Inside an LC fibre plug, the cable's yarn must be tied to the moulded nylon rear body. This part makes that link. Lengths in mm from the face where the ferrule's spring bears.

1. The spring (2.4 outside, 1.6 inside) presses on that face with 5.4 N.
2. The rear body surrounds the part from 0 to 3.6 and is 5.3 square outside.
3. A brass sleeve with a 3.6 bore slides on from behind, starting at 4.4, with yarn underneath that needs 0.1 all round. It is then crimped.
4. A 1.4 tube carrying the fibre runs through the middle and slides 1.0 lengthwise.
5. The cable's jacket starts at 9.9.
6. The yarn pulls backward with 50 N. The part must neither turn nor draw out.
7. −5 to 65 °C, indoors; 100,000 a year.

A crimp needs a neck that doesn't give way, so this is C360 brass, which turns freely. It is cut from hexagon bar in one chucking, and the rear body is moulded round its front.

The bar's own hexagon, 3.5 mm across flats and 1.5 long, stops it turning. Behind it a 2.6 mm waist lets nylon in, leaving a shoulder of 5.3 mm². Pull and spring press on that with 55.4 / 5.3 = 10.5 MPa. If the neck ran straight into the hexagon, only 1.5 mm² would be left, at 36 MPa. The waist is also the weakest brass section: 50 / 3.04 = 16.4 MPa.

The neck is 3.4 mm across, which leaves the yarn its 0.1 mm. Three grooves, 0.15 deep, take sleeve and yarn as the crimp closes. The 1.7 mm bore clears the tube by 0.15 all round and is held to H10, because a spigot of the mould must shut in it without flash.

The model, in CadQuery:

```python
"""LC crimp post. A hexagon anchor that the rear body is moulded round, and the grooved neck.

x runs toward the cable from the front of the plug's housing, so the spring's face is at x = 15.7."""

from math import cos, radians
import cadquery as cq

BARREL_END = 7.2
LC_FITTED = 8.5
BLOCK_END = 19.3
NECK_D, NECK_L, NECK_GROOVES, PASSAGE_D = 3.4, 5.3, 3, 1.7
ANCHOR_AF, ANCHOR_L, ANCHOR_WAIST_D = 3.5, 1.5, 2.6
GROOVE_X, GROOVE_DEPTH, GROOVE_W, GROOVE_PITCH = 0.7, 0.15, 0.5, 1.2  # the crimp presses sleeve and yarn into them
BOOT_LIP = 0.8
LC_SPRING_END = BARREL_END + LC_FITTED
NECK_END = BLOCK_END + NECK_L
LC_SLEEVE_X = BLOCK_END + BOOT_LIP


def across(x):
    return cq.Workplane("YZ", origin=(x, 0, 0))


def grooved(start, d, count):
    """Outline of a crimp neck's ring grooves."""
    r, root = d / 2, d / 2 - GROOVE_DEPTH
    starts = [start + GROOVE_X + GROOVE_PITCH * k for k in range(count)]
    return [p for x in starts for p in ((x, r), (x + GROOVE_DEPTH, root), (x + GROOVE_W, root), (x + GROOVE_W + GROOVE_DEPTH, r))]


corner_r, anchor_end = ANCHOR_AF / 2 / cos(radians(30)), LC_SPRING_END + ANCHOR_L
anchor = across(LC_SPRING_END).polygon(6, 2 * corner_r).extrude(ANCHOR_L)
neck = (
    cq.Workplane("XY")
    .polyline([(anchor_end, 0), (anchor_end, ANCHOR_WAIST_D / 2), (BLOCK_END, ANCHOR_WAIST_D / 2), (BLOCK_END, NECK_D / 2),
               *grooved(LC_SLEEVE_X, NECK_D, NECK_GROOVES), (NECK_END - 0.3, NECK_D / 2), (NECK_END, NECK_D / 2 - 0.3), (NECK_END, 0)])
    .close()
    .revolve(360, (0, 0, 0), (1, 0, 0))
)
passage = across(LC_SPRING_END).circle(PASSAGE_D / 2).extrude(NECK_END)

result = anchor.union(neck).cut(passage)
```
